Needed: the sheets for 3,000 servo motors a year, each of 3 kW. Bonded into an 80 mm stack, they carry the field and the twelve coils.

What the sheet meets, from the motor's axis (y up):
- Rotor: 57.6 mm across, eight poles, up to 5000 rpm. The air gap should be about 0.5 mm.
- Frame: bore 114 mm, which must grip the stack when cold.
- Coils: one on each tooth, 148 turns of 0.6 mm wire, wound in place over 0.25 mm slot paper. One slot is at the top.
- End insulators: 2 mm pegs at radius 52.5 mm, at 45, 135, 255 and 285 degrees from x.
- A 5 mm set screw from above, at x = -14.75 mm, with its tip at y = 51 mm, stops the stack from turning during assembly.

With eight poles the field alternates at 333 Hz at 5000 rpm, so the iron must be thin sheet. I use 0.5 mm M400-50A, and at 480,000 sheets a year a progressive die is the only sensible process.

The outside is 114.1 mm, a 0.1 mm grip in the frame, and the 58.6 mm bore gives the 0.5 mm gap.

Each tooth is 10 mm wide. It gathers 15.3 mm of bore, so its field is about 1.5 times that in the gap. Behind the middle of a slot the yoke is 6.3 mm deep; the screw notch leaves about 5 mm between its corners and the slots. Each slot has about 200 mm² for two coil sides with 84 mm² of copper, a fill of 42%. Its mouth is 3 mm wide, to let the wire in.

The 2.4 mm peg holes and the 5.2 mm screw notch all lie behind teeth, where the yoke is deeper.

The part in FreeCAD (millimetres):

```python
"""Stator lamination."""

import math
import FreeCAD as App
import Part
from FreeCAD import Vector

BODY_W = 126
SLOTS = 12
SHEET_T = 0.5
STATOR_D, STATOR_BORE, STATOR_FIT = 114, 58.6, 0.1
LOCK_X = -14.75
LOCK_SCREW = 5
LOCK_SCREW_L = 12
LOCK_PLAY = 0.2
TOOTH_W, TOOTH_ROOT, TOOTH_NECK, TIP_T, SLOT_MOUTH, SLOT_R = 10, 49, 32.7, 1.3, 3, 0.5
PEG_R = 52.5
PEG_ANGLES = (45, 135, 255, 285)
PEG_HOLE = 2.4


def polar(radius, angle):
    return radius * math.cos(math.radians(angle)), radius * math.sin(math.radians(angle))


def rounded_outline(points):
    """A face through points (x, y), or (x, y, radius of that corner)."""
    corners = [Vector(p[0], p[1], 0) for p in points]
    bends = []
    for i, p in enumerate(points):
        corner = corners[i]
        if len(p) < 3:
            bends.append([corner])
            continue
        radius = p[2]
        back = (corners[i - 1] - corner).normalize()
        ahead = (corners[(i + 1) % len(corners)] - corner).normalize()
        half = back.getAngle(ahead) / 2
        setback = radius / math.tan(half)
        middle = corner + (back + ahead).normalize() * (radius / math.sin(half) - radius)
        bends.append([corner + back * setback, middle, corner + ahead * setback])
    edges = []
    for i, bend in enumerate(bends):
        edges.append(Part.LineSegment(bends[i - 1][-1], bend[0]).toShape())
        if len(bend) == 3:
            edges.append(Part.Arc(*bend).toShape())
    return Part.Face(Part.Wire(edges))


PEGS = [polar(PEG_R, angle) for angle in PEG_ANGLES]


def slot_walls(inset=0.0):
    """A slot on +x, from one tooth's neck round to the next one's."""
    c, s = polar(1, 180 / SLOTS)
    side = TOOTH_W / 2 + inset
    flank = [(u * c + side * s, side * c - u * s) for u in (TOOTH_NECK, TOOTH_ROOT - inset)]
    lower = [flank[0], (*flank[1], SLOT_R - inset)]
    return lower + [((TOOTH_ROOT - inset) / c, 0)] + [(p[0], -p[1], *p[2:]) for p in reversed(lower)]


def slot_outline():
    mouth = [(STATOR_BORE / 2 - 2, SLOT_MOUTH / 2), (STATOR_BORE / 2 + TIP_T, SLOT_MOUTH / 2, SLOT_R)]
    return [(p[0], -p[1], *p[2:]) for p in mouth] + slot_walls() + mouth[::-1]


def lock_notch():
    half, floor, top = (LOCK_SCREW + LOCK_PLAY) / 2, BODY_W / 2 - LOCK_SCREW_L, STATOR_D / 2 - 0.5
    return [(LOCK_X - half, floor, SLOT_R), (LOCK_X + half, floor, SLOT_R), (LOCK_X + half, top), (LOCK_X - half, top)]


# The disc's seam lies in the lock notch, so the rim stays one face
rim_r = (STATOR_D + STATOR_FIT) / 2
seam = math.degrees(math.acos(LOCK_X / rim_r))
sheet = Part.makeCylinder(rim_r, SHEET_T).rotated(Vector(0, 0, 0), Vector(0, 0, 1), seam)
sheet = sheet.cut(Part.makeCylinder(STATOR_BORE / 2, SHEET_T))

up = Vector(0, 0, SHEET_T)
slot = rounded_outline(slot_outline()).extrude(up)
cuts = [slot.rotated(Vector(0, 0, 0), Vector(0, 0, 1), i * 360 / SLOTS) for i in range(SLOTS)]
cuts.append(rounded_outline(lock_notch()).extrude(up))
cuts += [Part.makeCylinder(PEG_HOLE / 2, SHEET_T, Vector(x, y, 0)) for x, y in PEGS]

result = sheet.cut(cuts)
Part.show(result)
```
